A robot's wrist swings between two prongs, and this part is the removable one, carrying a trunnion on the wrist's axis with up to 400 N across it. Taking that axis as zero, with distances back and to either side (plus is to the right, seen from outside with the wrist below), it bolts to the forearm's flat face by M6 threads at ±40 and 132, 190 and 262 back, with a round 6 mm pin at +40/160 and a 6 mm diamond pin at −40/240; the forearm's cable opening, 64 wide from 126 to 273 back, must stay usable. On its outer face it takes the trunnion (Ø54 flange 4 thick, Ø30 seat, four M4 on Ø42) and a cover of R54 round the axis and reaching 295 back, held by M4 screws at ±30/−36, ±47/40, ±47/112, ±47/218 and ±28/288. On its inner face a notch 3 wide, running in from the edge at +54/0, lines up with the wrist's own when the wrist stands at zero; 300 a year, indoors.

Everything this part touches is flat and parallel, so it is a plate: 12 mm of 6061-T6, milled, with the cover's own outline so that the edges run flush.

Twelve millimetres gives the M4 cover screws a full thread right through, and lets the M6 heads sink 6.5 mm under the cover with 5.5 mm left to clamp. Strength is no issue. 400 N at 132 mm from the first screws is 53 N m, and the bearing stands some 18 mm beside the plate's middle; even so, across the window and the screw holes, the plate sees under 15 MPa.

That leaves room to take metal out. A pocket 72 × 68 mm, 8 deep, lightens the prong between trunnion and screws, and a 60 × 144 mm window keeps the cable opening clear. The window's edge stays 4.5 mm from the screw counterbores.

The two reamed pin holes lie 113 mm apart on a diagonal, which fixes the angle, and so the trunnion's place, better than a close pair would. The trunnion's flange sits in a 4 mm recess, flush with the face.

The part in build123d (millimetres):

```python
"""Support arm. z = 0 lies on the forearm's face, and the cover's side is up."""

import math
from collections import namedtuple
from build123d import *

LEAD = 0.8  # lead-in of seats
PITCH = {3: 0.5, 4: 0.7, 5: 0.8, 6: 1, 8: 1.25, 10: 1.5, 12: 1.75}
CLEAR = {3: 3.4, 4: 4.5, 5: 5.5, 6: 6.6, 8: 9, 10: 11, 12: 13.5, 16: 18}
SINK = {3: 6, 4: 8, 5: 10, 6: 11, 8: 15, 10: 18, 12: 20, 16: 32}
NOTCH_W, NOTCH_L, NOTCH_DEPTH = 3, 16, 1.5  # the zero notch, in line with the wrist's own when the wrist stands at zero
FORK_R = 54
FORK_END = 295
SUPPORT_T = 12
COVER_CORNER = 24
COVER_HOLE_R = 47
TRUNNION_FLANGE = 54
TRUNNION_FLANGE_T = 4
TRUNNION_PCD = 42
TRUNNION_SEAT = 30
SERVICE_WINDOW = (128, 272)
SERVICE_W = 60
PRONG_POCKET, PRONG_POCKET_W, PRONG_POCKET_DEPTH = (48, 116), 72, 8  # y from and to
X, Y, Z = Vector(1, 0, 0), Vector(0, 1, 0), Vector(0, 0, 1)


def facing(origin, normal, across=None):
    """A plane that looks along normal. Its x is the program's x, or y where it looks along x."""
    return Plane(origin=origin, x_dir=across or (Y if abs(normal.X) > 0.99 else X), z_dir=normal)


def polar(r, angle):
    return r * math.cos(math.radians(angle)), r * math.sin(math.radians(angle))


def ring(pcd, count, first=0):
    return [polar(pcd / 2, first + 360 * k / count) for k in range(count)]


def outline(plane, points):
    """A closed outline; a third number rounds that corner."""
    area = sum(a[0] * b[1] - a[1] * b[0] for a, b in zip(points, points[1:] + points[:1]))
    with BuildSketch(plane) as shape:
        Polygon(*[p[:2] for p in (points if area > 0 else points[::-1])], align=None)
        for p in points:
            if len(p) > 2 and p[2]:
                fillet(shape.vertices().sort_by_distance((*p[:2], 0))[0], p[2])
    return shape.sketch


def panel(plane, u0, u1, v0, v1, r=0):
    return outline(plane, [(u0, v0, r), (u1, v0, r), (u1, v1, r), (u0, v1, r)])


def spun(plane, points):
    """A body of revolution about the plane's z, from (radius, height) corners."""
    with BuildPart() as body:
        revolve(outline(Plane(plane.origin, plane.x_dir, -plane.y_dir), points), axis=Axis(plane.origin, plane.z_dir))
    return body.part


Holes = namedtuple("Holes", "name face points d depth kind sink over cored pitch", defaults=("drill", None, 0, 0, None))
Facing = namedtuple("Facing", "name face w h r over cored keep", defaults=(0, 0))
MIDDLE = [(0, 0)]
DRILL_POINT = {"blind": 0.18, "ream": 0.18, "mark": 0.3}  # times the diameter


def tapped(name, face, points, d, depth, **more):
    return Holes(name, face, points, d, depth, "tap", **more)


def cleared(name, face, points, screw, depth, sunk=None, over=0):
    return Holes(name, face, points, CLEAR[screw], depth, "drill", sunk is not None and (SINK[screw], sunk), over)


def round_face(name, face, d, over, cored=0, keep=0):
    return Facing(name, face, d, d, d / 2, over, cored, keep)


def zero_notch(joint, at, normal, along):
    """A short milled slot in the surface at this point."""
    return Facing(f"{joint} zero notch", facing(Vector(at) - normal * NOTCH_DEPTH, normal, along), NOTCH_L, NOTCH_W, NOTCH_W / 2, NOTCH_DEPTH + 1)


def tap_drill(holes):
    """Diameter and depth of the hole under a thread."""
    pitch = holes.pitch or PITCH[holes.d]
    return round(holes.d - pitch + 0.001, 1), holes.depth + math.ceil(2 * pitch + 0.5)


def cutters(cut):
    if isinstance(cut, Facing):
        with BuildPart() as room:
            with BuildSketch(cut.face):
                if cut.w == cut.h == 2 * cut.r:
                    Circle(cut.r)
                elif cut.h == 2 * cut.r:
                    SlotOverall(cut.w, cut.h)
                else:
                    add(panel(Plane.XY, -cut.w / 2, cut.w / 2, -cut.h / 2, cut.h / 2, cut.r))
                if cut.keep:
                    Circle(cut.keep / 2, mode=Mode.SUBTRACT)
            extrude(amount=cut.over)
        return [room.part]
    r, top = cut.d / 2, cut.over
    side = [(r, top), (r, -cut.depth), (0, -cut.depth)]
    if cut.kind == "tap":
        core, deep = tap_drill(cut)
        side[2:] = [(core / 2, -cut.depth), (core / 2, -deep), (0, -deep - 0.18 * core)]
    if cut.kind in DRILL_POINT:
        side[1:] = [(r, -cut.depth), (0, -cut.depth - DRILL_POINT[cut.kind] * cut.d)]
    if cut.kind == "seat":
        side[:1] = [*([(r + LEAD, top)] if top else []), (r + LEAD, 0), (r, -LEAD)]
    if cut.kind == "lead":
        side[:1] = [(r + cut.depth, 0)]
    if cut.sink:
        side[:1] = [(cut.sink[0] / 2, top), (cut.sink[0] / 2, -cut.sink[1]), (r, -cut.sink[1])]
    tool = spun(Plane.XY, [(0, top), *side])
    return [cut.face.location * Pos(u, v) * tool for u, v in cut.points]


def machine(cuts):
    """Takes faces and holes off the part that is being built."""
    for cut in cuts:
        add(cutters(cut), mode=Mode.SUBTRACT)


COVER_POINTS = [(way * u, v) for way in (-1, 1) for u, v in (polar(COVER_HOLE_R, -50), (COVER_HOLE_R, 40), (COVER_HOLE_R, 112), (COVER_HOLE_R, 218), (COVER_HOLE_R - 19, FORK_END - 7))]
SUPPORT_POINTS = [(way * 40, y) for way in (-1, 1) for y in (132, 190, 262)]
SUPPORT_DOWELS = [(40, 160), (-40, 240)]
SUPPORT_DOWEL = (6, 16)
PRONG_POCKET_SIZE = (PRONG_POCKET_W, PRONG_POCKET[1] - PRONG_POCKET[0])


def fork_side(plane, inset=0):
    """The plate's outline, which is the cover's too; y runs back from the wrist's axis."""
    r, corner = FORK_R - inset, COVER_CORNER - inset
    with BuildSketch(plane) as side:
        Polygon((-r, 0), (r, 0), (r, FORK_END - inset), (-r, FORK_END - inset), align=None)
        fillet(side.vertices().group_by(Axis.Y)[-1], corner)
        Circle(r)
    return side.sketch


SUPPORT_TOP = Plane.XY.offset(SUPPORT_T)
SUPPORT_HOLES = cleared("screw holes", SUPPORT_TOP, SUPPORT_POINTS, 6, SUPPORT_T, 6.5)
RIGHT_COVER_THREADS = tapped("cover threads", SUPPORT_TOP, COVER_POINTS, 4, SUPPORT_T)
TRUNNION_THREADS = tapped("trunnion threads", SUPPORT_TOP.offset(-TRUNNION_FLANGE_T), ring(TRUNNION_PCD, 4, 45), 4, SUPPORT_T - TRUNNION_FLANGE_T)
SUPPORT_CUTS = [
    round_face("trunnion flange recess", TRUNNION_THREADS.face, TRUNNION_FLANGE + 1, TRUNNION_FLANGE_T),
    Holes("trunnion seat", TRUNNION_THREADS.face, MIDDLE, TRUNNION_SEAT, SUPPORT_T - TRUNNION_FLANGE_T + 0.5, "seat"),
    Facing("window for plugs and J6 cables", facing((0, sum(SERVICE_WINDOW) / 2, -0.5), Z), SERVICE_W, SERVICE_WINDOW[1] - SERVICE_WINDOW[0], 10, SUPPORT_T + 0.5),
    Facing("prong pocket", facing((0, sum(PRONG_POCKET) / 2, SUPPORT_T - PRONG_POCKET_DEPTH), Z), *PRONG_POCKET_SIZE, 10, PRONG_POCKET_DEPTH),
    Holes("dowel holes", SUPPORT_TOP, SUPPORT_DOWELS, SUPPORT_DOWEL[0], SUPPORT_T, "ream"),
    zero_notch("J5", (FORK_R - NOTCH_L / 4, 0, 0), -Z, X),
    SUPPORT_HOLES, RIGHT_COVER_THREADS, TRUNNION_THREADS]

with BuildPart() as arm:
    extrude(fork_side(Plane.XY), amount=SUPPORT_T)
    machine(SUPPORT_CUTS)

result = arm.part
```
